- Carries the ball bearing of a driven wheel and lines it up with the gearmotor behind it.
- Datum: the motor's mounting face, on the axle; all distances run outboard.
- Motor boss: 7 mm diameter, 2.5 mm long.
- Mounting plate: 0 to 2.5 mm, with a 9.6 mm centre hole and M3 threads at ±12 by ±8 mm. Two motor screw heads, 5.7 mm across and 1.65 mm high, stand on it at ±8.5 mm.
- Bearing: 10 x 19 x 7 mm, from 6 to 13 mm. A 1 mm steel ring closes its outboard face.
- The wheel's hub turns in the bearing and ends at 3.8 mm. Its circlip lies from 5 to 6 mm, 16.2 mm across the lugs.
- Room: the wheel's hollow, 51 mm across, with its web at 19 mm. The wheel's hexagon socket, 19 mm across, reaches in from the web to 14.5 mm, 0.5 mm from the steel ring.
- Load: 37 N radial and 22 N axial, with 0.8 N m of tilt.
- 100 needed yearly.

Bearing and motor shaft must share one axis, so the 19 mm seat and the 7.03 mm bore for the motor's boss are cut in one chucking. That makes it a turned part, in aluminium 6061, with holes and pockets milled afterwards.

A 9 mm spigot, 2.2 mm long, passes through the plate and slips over the boss. It stops 0.3 mm short of the motor, so the flange seats on the plate.

The body is 10.5 mm long, which puts its end flush with the bearing, and the steel ring keeps the outer race in its seat. It doesn't clamp the race: a 7 mm bearing may be about 0.1 mm narrower, and the wheel can then shift by that much along the axle, which does no harm. Behind the 7 mm seat, a 17.2 mm recess leaves a narrow shoulder for that race and 0.5 mm round the circlip's lugs.

Two pockets, 6.2 mm across and 2 mm deep, clear the motor's screw heads. They break into the recess, which does no harm. The outside is 35 mm, which leaves 1.3 mm of metal beyond the 3.6 mm screw holes.

The part in build123d (millimetres):

```python
"""Bearing housing. z runs outboard from the mounting plate's outer face, 2.5 mm from the motor's mounting face."""

from build123d import *

LEAD_IN = 0.4
BRACKET_T = 2.5
MOTOR_PITCH = 17
MOTOR_BOSS, MOTOR_SCREWS = 7, [(-MOTOR_PITCH / 2, 0), (MOTOR_PITCH / 2, 0)]
WHEEL_BEARING = (10, 19, 7)
WHEEL_BEARING_FROM = 6
HOUSING_D, HOUSING_FLOOR, HOUSING_RECESS, SPIGOT_D, SPIGOT_L, SPIGOT_BORE, HEAD_POCKET, HEAD_POCKET_DEEP = 35, 1, 17.2, 9, 2.2, MOTOR_BOSS + 0.03, 6.2, 2
HOUSING_L = WHEEL_BEARING_FROM + WHEEL_BEARING[2] - BRACKET_T
HOUSING_SCREWS = [(x, y) for x in (-12, 12) for y in (-8, 8)]
HOUSING_HOLE = 3.6
CUT = Mode.SUBTRACT
X, Y, Z = Vector(1, 0, 0), Vector(0, 1, 0), Vector(0, 0, 1)


def at(origin, way=Z, across=None):
    """The place whose z axis runs along way."""
    return Location(Plane(origin=origin, z_dir=way, x_dir=across or (Y if abs(Vector(way).X) > 0.5 else X)))


def bore(place, d, depth):
    """A round body that runs down the z axis of place."""
    return Solid.make_cylinder(d / 2, depth).moved(place * Pos(0, 0, -depth))


def mouth(place, d):
    """The lead-in of a bore that opens along the z axis of place."""
    return Solid.make_cone(d / 2 - 0.2, d / 2 + LEAD_IN + 1, LEAD_IN + 1.2).moved(place * Pos(0, 0, -LEAD_IN - 0.2))


_, seat, width = WHEEL_BEARING
with BuildPart() as housing:
    add([bore(at((0, 0, HOUSING_L)), HOUSING_D, HOUSING_L), bore(at((0, 0, 0)), SPIGOT_D, SPIGOT_L)])
    add([bore(at((0, 0, HOUSING_L)), d, deep) for d, deep in ((seat, width), (HOUSING_RECESS, HOUSING_L - HOUSING_FLOOR), (SPIGOT_BORE, HOUSING_L + SPIGOT_L))], mode=CUT)
    add([mouth(at((0, 0, HOUSING_L)), seat), mouth(at((0, 0, -SPIGOT_L), -Z), SPIGOT_BORE)], mode=CUT)
    add([bore(at((x, y, HOUSING_L)), HOUSING_HOLE, HOUSING_L) for x, y in HOUSING_SCREWS], mode=CUT)
    add([bore(at((x, y, 0), -Z), HEAD_POCKET, HEAD_POCKET_DEEP) for x, y in MOTOR_SCREWS], mode=CUT)

result = housing.part
```
